This ring carries the magnets of a motor built straight onto a lift screw. Datum: its rear end.
- Shaft 11.98 mm across. A key 4 mm wide and 14 mm long, centred at 13 mm, reaches 7.5 mm from the axis.
- Two sleeves, 17 mm across and 26 mm apart, clamp the ring endwise with 4.2 kN.
- Eight flat-bottomed magnets, 11.8 mm wide, 3.2 mm high at the middle and 22 mm long, must lie from 0 to 22 mm. One is centred over the key.
- A thin tube, 35.5 mm inside, slides over them from the rear. Allow 0.1 mm on diameter for adhesive.
- Torque 1.8 N m peak, at up to 1,000 rpm.
- The ring closes the magnets' flux.
- 200 a year, air to 40 °C.

Flat-bottomed magnets ask for flats, so the ring is an octagon over 22 mm. Tube bore less two magnets and adhesive gives 35.5 − 6.4 − 0.1 = 29 mm across flats. Each flat is 12 mm wide, enough for an 11.8 mm magnet.

At the front a flange, 32 mm across and 4 mm thick, stops every magnet at 22 mm and still passes inside the tube.

Steel is needed for the flux. At the keyway 6.7 mm remains under the magnet, more than the 5.9 mm that half a magnet feeds into it. 11SMnPb30 turns and broaches easily.

The keyway reaches 7.8 mm from the axis, clear of the key's top. Peak torque puts 300 N on 1.5 × 10 mm of its side, 20 MPa. The flats are milled in line with the keyway, so a magnet's middle lies over the key. The steel stays bare and is degreased for the adhesive.

CAD program (CadQuery, mm):

```python
"""Rotor ring."""

from math import cos, pi, sin
import cadquery as cq

BREAK = 0.3  # edge chamfer
STACK_L = 22
PAIR_BORE = 12
ROTOR_AF, ROTOR_FLANGE_D, ROTOR_FLANGE_T = 29, 32, 4  # a flat for each magnet, and a flange that they stop on
POLES = 8
ROTOR_L = STACK_L + ROTOR_FLANGE_T
KEY_W = 4
KEY_WAY = 1.8


def rotor_outline():
    radius = ROTOR_AF / 2 / cos(pi / POLES)
    angles = [(2 * k + 1) * pi / POLES for k in range(POLES)]
    return [(radius * cos(a), radius * sin(a)) for a in angles]


rotor = (
    cq.Workplane("XY")
    .polyline(rotor_outline()).close()
    .extrude(STACK_L)
    .faces(">Z").workplane()
    .circle(ROTOR_FLANGE_D / 2)
    .extrude(ROTOR_FLANGE_T)
    .faces(">Z").workplane()
    .hole(PAIR_BORE)
    .edges(">Z or (<Z and %CIRCLE)")
    .chamfer(BREAK)
)

keyway = cq.Workplane("XY").box(PAIR_BORE / 2 + KEY_WAY, KEY_W, ROTOR_L, centered=(False, True, False))

result = rotor.cut(keyway)
```
